Small tension springs hook onto posts that stand out sideways from a sliding yoke, and this piece forms the body of each post. The yoke's side is 9.5 mm from its axis and the spring's line is 18 mm from it; an M4 × 16 cap screw with a 7 mm head passes through the post into the yoke, where it may go no deeper than 6 mm before it meets a guide bore. The hook is 1.1 mm wire and pulls with about 17 N in wet weather. Two posts carry springs and two more stand on the slide's cross piece, so 48 are needed a year.

The hook should bear on something smooth, not on a screw thread. A plain sleeve under the screw's head does that, turned from stainless 303 because the wire will rub any coating off.

The length is 11 mm. It covers 9.5 to 20.5 mm from the axis, so the hook at 18 mm sits on the sleeve with 1.9 mm to spare below the head. It also leaves 5 mm of the 16 mm screw for the yoke, short of the guide bore.

The outside is 6 mm, so the 7 mm head stands 0.5 mm over it all round, as a small lip for the hook. The 4.1 mm bore clears the M4 thread. Small chamfers at the outer edges remove the burr. The fillet under the screw's head can be 4.7 mm across, 0.6 mm more than the bore, so on a sharp-edged bore the head would ride on the edge and not sit flat. A 0.3 mm chamfer at both ends of the bore opens it to 4.7 mm there, and the sleeve can go on either way round.

The part in build123d (millimetres):

```python
"""Spring sleeve."""

from build123d import *

SLEEVE_LENGTH = 11


def corner(sketch, x, y):
    return sketch.vertices().sort_by_distance((x, y, 0))[0]


def section(*corners):
    """Half section of a turned piece, as (diameter, z); a third number chamfers that corner."""
    with BuildSketch() as shape:
        with BuildLine():
            Polyline(*[(c[0] / 2, c[1]) for c in corners], close=True)
        make_face()
        for d, z, size in (c for c in corners if len(c) > 2):
            chamfer(corner(shape, d / 2, z), size)
    return Plane.XZ * shape.sketch


bore = 4.1
d = 6
z0 = 0
z1 = SLEEVE_LENGTH

with BuildPart() as spacer:
    # The bore's chamfers clear the fillet under the screw's head
    revolve(section((bore, z0, 0.3), (d, z0, 0.2), (d, z1, 0.2), (bore, z1, 0.3)), Axis.Z)

result = spacer.part
```
